Reagent bath for a slide stainer: 450 ml of xylene, alcohol or dye, lifted out by hand to be filled and washed. Each machine has 20, so 8,000 a year.

Datum: middle of the rim.
- Rack: 125 x 32 mm, bottom 89 mm down, slides' tops 13 mm down. With slides it displaces 70 ml. Its two ears, 3 mm wire, leave over the ends with their undersides 5 mm down.
- Supports: sheet edges 73 to 74.5 mm from the middle, 30 mm down, in windows 37 mm wide and open to 77.5 mm. In a drawer it hangs between plates 135 mm apart.
- Neighbouring baths: 56 mm pitch.
- Lifting fingers: outside the ends, 75 to 77 mm from the middle, down to 15 mm, or to 16 mm in a drawer, where the bath hangs 1 mm higher.
- Handle: a sprung 2 mm wire bail, pivoting at both ends 22 mm down and resting at 45 degrees.

The liquid must cover the slides. Full, it weighs 6 N.

At 8,000 a year a mould pays. Acetal stands xylene and alcohol but cracks at notches, so the lugs' roots have 1 mm radii. The drawer's plates leave 1 mm at each end for them.

The body is 133 x 50 x 102 mm with 2 mm walls, thinner at the rim. Inside it is 129 x 46 mm at the lugs and narrows by 1 degree downwards, which leaves 1 mm beside the rack's foot. Filled with 450 + 70 = 520 ml it stands 10 mm below the rim, 3 mm over the slides and 5 mm below the ears' notches.

Lugs 36 mm wide reach 77 mm from the middle and hang in the windows with 0.5 mm of play. The walls taper both ways from the lugs' underside, so the mould parts there. Two ribs on each lug prop the bail; they end 16.5 mm down, 1.5 mm under the lifting fingers, or 0.5 mm in a drawer. Between them a boss has a 2.2 mm hole for the wire, which needs a side core.

The model, in build123d:

```python
"""Trough."""

from build123d import *

TROUGH_LONG, TROUGH_WIDE, TROUGH_DEEP, TROUGH_WALL = 133, 50, 102, 2  # 450 ml and a full rack stand 5 below the notches
LUG_DOWN, LUG_WIDE, LUG_REACH, BOSS_REACH, NOTCH_DEEP, RIB_T, ROOT_R = 30, 36, 77, 71, 5, 2.4, TROUGH_WALL / 2
BAIL_DOWN = 22
BAIL_TIP = 67
BAIL_WIRE = 2
X, Y, Z = Vector(1, 0, 0), Vector(0, 1, 0), Vector(0, 0, 1)
CUT = Mode.SUBTRACT
VIEWS = {"x": (Plane.YZ, X), "y": (Plane.XZ, Y), "z": (Plane.XY, Z)}


def at(origin, z_dir=Z, x_dir=None):
    return Plane(origin, x_dir=x_dir, z_dir=z_dir).location


def on(place, *point):
    return (place * Pos(*point)).position


def outline(corners):
    with BuildSketch(mode=Mode.PRIVATE) as sketch:
        Polygon(*[c[:2] for c in corners], align=None)
        for c in corners:
            if len(c) > 2:
                fillet(sketch.vertices().sort_by_distance((*c[:2], 0))[0], c[2])
    return sketch.face()


def prism(view, corners, start, end, mode=Mode.ADD, place=Location()):
    plane, way = VIEWS[view]
    extrude(place * Pos(way * start) * plane.location * outline(corners), end - start, on(place, *way) - place.position, mode=mode)


def rounds(view, centres, d, start, end, mode=Mode.ADD):
    plane, way = VIEWS[view]
    with Locations(*[at(plane.from_local_coords(c) + way * (start + end) / 2, way) for c in centres]):
        Cylinder(d / 2, abs(end - start), mode=mode)


def drafted(long, wide, r, z, amount, taper, mode=Mode.ADD, centres=((0, 0),), rounded=0):
    """A tapered block with round corners, and if asked a rounded lower edge."""
    with BuildSketch(Plane.XY.offset(z), mode=Mode.PRIVATE) as sketch:
        with Locations(*centres):
            RectangleRounded(long, wide, r)
    form = extrude(sketch.sketch, amount, taper=taper, mode=Mode.PRIVATE)
    add(form.fillet(rounded, form.edges().group_by(Axis.Z)[0]) if rounded else form, mode=mode)


def ear_notches(place=Location()):
    prism("x", [(-1, -NOTCH_DEEP), (1, -NOTCH_DEEP), (7, 1), (-7, 1)], -LUG_REACH, LUG_REACH, CUT, place)


def lugs(form):
    """A ledge at each end, with a boss for the bail and two ribs that locate the vessel and prop the bail."""
    with BuildPart(mode=Mode.PRIVATE) as piece:
        drafted(2 * LUG_REACH + 10, TROUGH_WIDE + 10, 1, -LUG_DOWN, TROUGH_WALL, 1)
        drafted(2 * BOSS_REACH, 5.5, 1, -LUG_DOWN, 11, 1)
        drafted(2 * LUG_REACH + 4, RIB_T, 0.8, -LUG_DOWN, 13.5, 1, centres=[(0, -8), (0, 8)])
        ledge = piece.faces().filter_by(Plane.XY).sort_by(Axis.Z)[1]
        fillet(ledge.inner_wires().edges(), RIB_T / 2)
        add(form)
        underside = piece.faces().filter_by(Plane.XY).sort_by(Axis.Z)[1]
        fillet(piece.edges(Select.NEW) + underside.inner_wires().edges(), ROOT_R)
        with BuildSketch(Plane.XY.offset(-LUG_DOWN)):
            RectangleRounded(2 * LUG_REACH, LUG_WIDE, 1)
        extrude(amount=20, both=True, taper=1, mode=Mode.INTERSECT)
    return piece.part


def vessel():
    inside = TROUGH_LONG - 2 * TROUGH_WALL, TROUGH_WIDE - 2 * TROUGH_WALL, 2.5
    drafted(TROUGH_LONG, TROUGH_WIDE, 5, -LUG_DOWN, LUG_DOWN - TROUGH_DEEP, 1, rounded=3)
    drafted(TROUGH_LONG, TROUGH_WIDE, 5, -LUG_DOWN, LUG_DOWN, 0.6)
    add(lugs(solid()))
    drafted(*inside, -LUG_DOWN, LUG_DOWN - TROUGH_DEEP + TROUGH_WALL, 1, CUT, rounded=1)
    drafted(*inside, -LUG_DOWN, LUG_DOWN, -0.6, CUT)
    ear_notches()
    for way in (-1, 1):
        rounds("x", [(0, -BAIL_DOWN)], BAIL_WIRE + 0.2, way * (BAIL_TIP - 0.5), way * BOSS_REACH, CUT)


with BuildPart() as piece:
    vessel()

result = piece.part
```
